Top and sides for a bench control case, which holds a mains supply, two motor drivers and a board. Origin: under the middle of the front panel, y to the rear.

The tray below already has its front panel at y 0 and rear panel at y 265, both up to z 78.2. It is 322 mm wide outside, with M3 lock nuts in both side flanges at y 50 and 215, z 9. A rocker switch stands 5.6 mm out of the front panel. On the floor, at x 48, y 228, is an earth stud for a bonding wire.

Up to 30 W of heat must leave without a fan. Fingers must not reach the mains, and any metal must be earthed. Service staff take this part off and lay it beside the tray with the wire still on. The case may be 400 mm wide and 110 high above its feet. We make 300 a year.

The tray has its own front and rear, so a U with two bends closes the case. In 1.5 mm DC01 it measures 325 mm outside and closes on the 322 mm tray without play, so its sides must spring a little as it goes on. Its height is 80 mm.

Air passes through 19 upright slots in each side, 3 x 30 mm. Together they open 38 x 88 = 3,350 mm², and 3 mm is too narrow for a finger. The temperature inside is still to be tested.

The top runs 12 mm past the front panel, further than the rocker, so something dropped from above strikes the cover first. The side edges slope back from there to the panel's foot.

Four 4 mm holes take M3 screws with some play for the bends. One more 4 mm hole, in the left wall at y 240, z 56, takes a pressed-in earth stud for the bonding wire. The powder coat is masked round it for bare contact.

CAD program (build123d, mm):

```python
"""Cover."""

import math
from dataclasses import dataclass
from build123d import *

X, Y, Z = (1, 0, 0), (0, 1, 0), (0, 0, 1)
SIDES = (-1, 1)
CUT = Mode.SUBTRACT
PITCH = {2.5: 0.45, 3: 0.5, 4: 0.7, 5: 0.8, 6: 1, 8: 1.25, 10: 1.5}
CLEAR = {2.5: 2.9, 3: 3.4, 4: 4.5, 5: 5.5, 6: 6.6, 8: 9, 10: 11}
ROOMY = {3: 4, 4: 5.5}  # clearance holes where bent or welded pieces meet
DRILL_POINT = 140
LEAD_IN = 0.5
DOWEL_SLOT = 2


@dataclass(frozen=True)
class Holes:
    """A pattern of like holes: their mouths, the way they run in, and how they are finished."""
    at: list
    way: tuple
    d: float
    depth: float
    kind: str = "drill"  # drill, tap, ream, bore (a fit with a flat floor), recess or slot (drawn out along x)
    blind: bool = False
    counterbore: tuple = (0, 0)
    countersink: float = 0
    relief: float = 0  # a thread's mouth is drilled to the clearance size so deep, which gives its screw more length to stretch

    @property
    def core(self):
        return {"tap": round((self.d - PITCH.get(self.d, 0)) * 10 + 0.01) / 10 if self.d > 3 else self.d - PITCH.get(self.d, 0), "ream": round(self.d - 0.2, 1)}.get(self.kind, self.d)

    @property
    def core_depth(self):
        return self.depth + {"tap": 3 * PITCH.get(self.d, 0), "ream": 0.6}.get(self.kind, 0) * self.blind


def roomy(at, way, screw, depth):
    return Holes(at, way, ROOMY[screw], depth)


def row(count, pitch):
    return [(k - (count - 1) / 2) * pitch for k in range(count)]


CASE_W = 325
CASE_D = 265
CASE_H = 80
CASE_T = 1.5
CASE_R = 1
VISOR = 12
CASE_SCREW_Y = (50, 215)
CASE_SCREW_Z = 9
VENTS, VENT_PITCH, VENT_W, VENT_H, VENT_AT = 19, 8, 3, 30, (140, 44)
COVER_EARTH = (240, 56)
COVER_HOLES = [roomy([(s * CASE_W / 2, y, CASE_SCREW_Z) for y in CASE_SCREW_Y], (-s, 0, 0), 3, CASE_T) for s in SIDES]


def outline(corners):
    """A face through corners (x, y), each rounded if it has a radius as its third number."""
    stops = []
    for before, corner, after in zip([corners[-1], *corners], corners, [*corners[1:], corners[0]]):
        p, r = Vector(*corner[:2]), corner[2] if len(corner) > 2 else 0
        a, b = (Vector(*before[:2]) - p).normalized(), (Vector(*after[:2]) - p).normalized()
        half = math.radians(a.get_angle(b)) / 2
        stops.append((p + a * (r / math.tan(half)), p + (a + b).normalized() * (r / math.sin(half) - r), p + b * (r / math.tan(half))) if r else (p,))
    edges = []
    for stop, following in zip(stops, [*stops[1:], stops[0]]):
        if len(stop) == 3:
            edges.append(Edge.make_three_point_arc(*stop))
        if (following[0] - stop[-1]).length > 1e-6:
            edges.append(Edge.make_line(stop[-1], following[0]))
    return Face(Wire(edges))


def rectangle(x, y, r=0):
    return outline([(x[0], y[0], r), (x[1], y[0], r), (x[1], y[1], r), (x[0], y[1], r)])


def span(size, middle=0):
    return middle - size / 2, middle + size / 2


def folded(points, t, r):
    """The section of a bent sheet whose outside runs through the points, turning left; r is the inside radius."""
    ways = [(Vector(*b) - Vector(*a)).normalized() for a, b in zip(points, points[1:])]
    normals = [Vector(-w.Y, w.X) for w in ways]
    inner = [Vector(*p) + (m + n) * (t / (1 + m.dot(n))) for p, m, n in zip(points, [normals[0], *normals], [*normals, normals[-1]])]
    bends = [0 < k < len(points) - 1 for k in range(len(points))]
    return outline([(*p, (r + t) * b) for p, b in zip(points, bends)] + [(p.X, p.Y, r * b) for p, b in zip(inner, bends)][::-1])


def prism(face, axis, ends, mode=Mode.ADD):
    """Extrudes a sketch along an axis; it is drawn in (y, z), (x, z) or (x, y)."""
    plane, way = {"X": (Plane.YZ, X), "Y": (Plane.XZ, Y), "Z": (Plane.XY, Z)}[axis]
    extrude(Pos(Vector(way) * ends[0]) * (plane * face), ends[1] - ends[0], dir=way, mode=mode)


def facing(at, way):
    return Plane(origin=at, z_dir=way).location


def slot_faces(h):
    return [Plane(p, x_dir=X, z_dir=h.way) * rectangle(span(h.d + DOWEL_SLOT), span(h.d), h.d / 2) for p in h.at]


def bore(*patterns):
    """Cuts patterns of holes."""
    for h in patterns:
        if h.kind == "slot":
            extrude(slot_faces(h), h.depth, dir=h.way, mode=CUT)
            continue
        r, (wide, sunk) = h.d / 2, h.counterbore
        mouth = [(wide / 2, 0), (wide / 2, sunk), (r, sunk)] if wide else [(h.countersink / 2, 0), (r, h.countersink / 2 - r)] if h.countersink else [(r, 0)]
        if h.relief:
            wide = CLEAR[h.d] / 2
            mouth = [(wide, 0), (wide, h.relief), (r, h.relief + (wide - r) / math.tan(math.radians(DRILL_POINT / 2)))]
        floor = [(0, h.depth)]
        if h.blind and h.kind in ("tap", "ream"):
            floor = [(h.core / 2, h.depth), (h.core / 2, h.core_depth), (0, h.core_depth + h.core / 2 / math.tan(math.radians(DRILL_POINT / 2)))]
        elif h.kind == "bore" and not h.blind:
            floor = [(r + LEAD_IN, h.depth), (0, h.depth)]
        wall = [(r, h.depth - LEAD_IN * (h.kind == "bore" and not h.blind))]
        cutter = Solid.revolve(Plane.XZ * outline([(0, 0), *mouth, *wall, *floor]), 360, Axis.Z)
        add([facing(p, h.way) * cutter for p in h.at], mode=CUT)


w, bend = CASE_W / 2, CASE_T + CASE_R
with BuildPart() as cover:
    prism(folded([(w, 0), (w, CASE_H), (-w, CASE_H), (-w, 0)], CASE_T, CASE_R), "Y", (-VISOR, CASE_D))
    prism(outline([(-VISOR, 0), (0, 0), (-VISOR, CASE_H - 2 * bend)]), "X", span(CASE_W), CUT)
    vents = [Pos(-w, 0, 0) * (Plane.YZ * rectangle(span(VENT_W, VENT_AT[0] + y), span(VENT_H, VENT_AT[1]), VENT_W / 2)) for y in row(VENTS, VENT_PITCH)]
    extrude(vents, CASE_W, dir=X, mode=CUT)
    bore(*COVER_HOLES, Holes([(-w, *COVER_EARTH)], X, 4, CASE_T))

result = cover.part
```
